In a servo's reduction train, this gear takes the drive from a small pinion and passes it to the output wheel. Heights count from the thrust face below it.

What it must do:
- Turn freely on a fixed, hardened 1 mm pin, up to 566 rpm, greased.
- Take drive from a 13-tooth pinion: module 0.2, shift +0.4, centre distance 5.4 mm, teeth up to 1.70 mm. Reduction 41 to 13.
- Drive a 27-tooth wheel: module 0.3, shift −0.4, tip radius 4.23 mm, same centre distance, face from 1.77 to 4.27 mm. Reduction 3 to 1.
- Carry 98 N mm at stall, with 63 N at the output wheel's teeth.
- Stay between the thrust faces at 0 and 4.49 mm. A neighbouring wheel turns just below, its top at −0.23 mm.

All teeth have a 20° pressure angle. 40,000 are needed a year.

The 63 N on nine small teeth calls for hardened steel, here 42CrMo4. The output wheel runs close above the 41-tooth wheel, so there is no room for a cutter to run out between wheel and pinion. Metal injection moulding makes both in one piece, with no pressed joint to slip.

The wheel is 1.4 mm thick, which leaves 0.3 mm below the output wheel. The pinion has module 0.3 and rises 2.95 mm above it, past the output wheel's full face. Its +0.4 shift thickens the roots, and 0.58 mm of steel remains between them and the bore.

From below, the wheel is recessed to a 0.6 mm web, which evens out the sections for sintering. The bore is sized to 1.03 mm before hardening, and a lead-in at its lower end finds the pin. At 4.35 mm long, the gear has 0.14 mm of end float.

CAD program (build123d, mm):

```python
"""Third gear. Its lower face lies on z = 0, in mid-float 0.07 mm above the thrust face from which the brief counts heights."""

from math import acos, cos, pi, radians, sin, tan
from typing import NamedTuple
from build123d import *

WALL = 1


class Gear(NamedTuple):
    """Involute spur teeth of 20 degrees; top and foot are addendum and dedendum in modules."""

    module: float
    teeth: int
    shift: float
    top: float
    foot: float = 1.35

    @property
    def pitch_r(self):
        return self.module * self.teeth / 2

    @property
    def tip_r(self):
        return self.pitch_r + self.module * (self.top + self.shift)

    @property
    def root_r(self):
        return self.pitch_r + self.module * (self.shift - self.foot)


PRESSURE_ANGLE, BACKLASH = 20, 0.012
ROOT_RISE = 0.55  # modules from the root to where its full round meets the flanks, at the least
WHEELS = {1: Gear(0.2, 42, -0.4, 1.05), 2: Gear(0.2, 44, -0.4, 1.05), 3: Gear(0.2, 41, -0.4, 1.05)}
PINIONS = {1: Gear(0.2, 10, 0.4, 0.95), 2: Gear(0.2, 13, 0.4, 0.95), 3: Gear(0.3, 9, 0.4, 0.9, 1.25)}
FACE = {1: 0.8, 2: 1, 3: 1.4}
WEB, RIM = 0.6, 0.9
GEAR_HUB_R = {n: PINIONS[n].tip_r + 0.2 for n in PINIONS}
RUN = 0.03
WHEEL_GAP, END_FLOAT = 0.3, 0.07  # between two wheels, and at each thrust face
BORE_LEAD = 0.15
MOTOR_L = 12
BOARD_Z, BOARD_T = 2.3, 0.6
PLATE_Z = BOARD_Z + BOARD_T + MOTOR_L  # the deck's plate lies on the motor
PIN_D = 1
PIN_BOSS_H = 0.2
GEAR_Z = {1: PLATE_Z + WALL + PIN_BOSS_H + END_FLOAT}
GEAR_Z[2] = GEAR_Z[1] + FACE[1] + WHEEL_GAP
GEAR_Z[3] = GEAR_Z[2] + FACE[2] + WHEEL_GAP
OUTPUT_Z, OUTPUT_FACE = GEAR_Z[3] + FACE[3] + WHEEL_GAP, 2.5
PINION_TOP_Z = {1: GEAR_Z[3] - END_FLOAT, 2: OUTPUT_Z - END_FLOAT, 3: OUTPUT_Z + OUTPUT_FACE + 0.15}
GEAR_L = {n: PINION_TOP_Z[n] - GEAR_Z[n] for n in PINIONS}
STEM_D = 1.6
GEAR_BORE = {1: PIN_D + RUN, 2: STEM_D + RUN, 3: PIN_D + RUN}
HANGING = (Align.CENTER, Align.CENTER, Align.MAX)


def level(z):
    return Plane.XY.offset(z)


def polar(r, angle):
    return r * cos(angle), r * sin(angle)


def tooth_outline(gear, z=0):
    """All teeth of a gear, with one tooth on +x, and a full round in each root."""
    alpha = radians(PRESSURE_ANGLE)
    base_r, pitch = gear.pitch_r * cos(alpha), 2 * pi / gear.teeth
    thickness = gear.module * (pi / 2 + 2 * gear.shift * tan(alpha)) - BACKLASH

    def half_angle(r):
        roll = acos(min(base_r / r, 1))
        return thickness / (2 * gear.pitch_r) + tan(alpha) - alpha - tan(roll) + roll

    start_r = max(base_r, gear.root_r + ROOT_RISE * gear.module)
    radii = [start_r, start_r + 0.4 * (gear.tip_r - start_r), gear.tip_r]
    foot, tip = half_angle(start_r), half_angle(gear.tip_r)
    with BuildSketch(level(z)) as outline:
        with BuildLine():
            for middle in (k * pitch for k in range(gear.teeth)):
                for side in (-1, 1):
                    ThreePointArc(*[polar(r, middle + side * half_angle(r)) for r in radii])
                Line(polar(gear.tip_r, middle - tip), polar(gear.tip_r, middle + tip))
                ThreePointArc(polar(start_r, middle + foot), polar(gear.root_r, middle + pitch / 2), polar(start_r, middle + pitch - foot))
        make_face()
    return outline.sketch


stage = 3
stock = 0

# The bore is too small to grind, so it is broached before hardening, which moves it by about 0.002 of its 0.03 of play
wheel, face, bore_r = WHEELS[stage], FACE[stage], GEAR_BORE[stage] / 2
with BuildPart() as gear:
    extrude(tooth_outline(wheel), face)
    extrude(tooth_outline(PINIONS[stage], face), GEAR_L[stage] - face)
    # The wheel is recessed from below, up to its web
    with BuildSketch(Plane.XZ):
        hub_r, rim_r, depth = GEAR_HUB_R[stage], wheel.root_r - RIM, face - WEB
        Polygon((hub_r, 0), (rim_r, 0), (rim_r - depth / 4, depth), (hub_r + depth / 4, depth), align=None)
    revolve(axis=Axis.Z, mode=Mode.SUBTRACT)
    Hole(bore_r - stock)
    # The lead-in is at the lower end, where the pin enters; only a stage 2 gear would have it on top
    with Locations(level(GEAR_L[stage]) if stage == 2 else Plane.YX):
        Cone(bore_r - stock, bore_r + BORE_LEAD, BORE_LEAD + stock, align=HANGING, mode=Mode.SUBTRACT)

result = gear.part
```
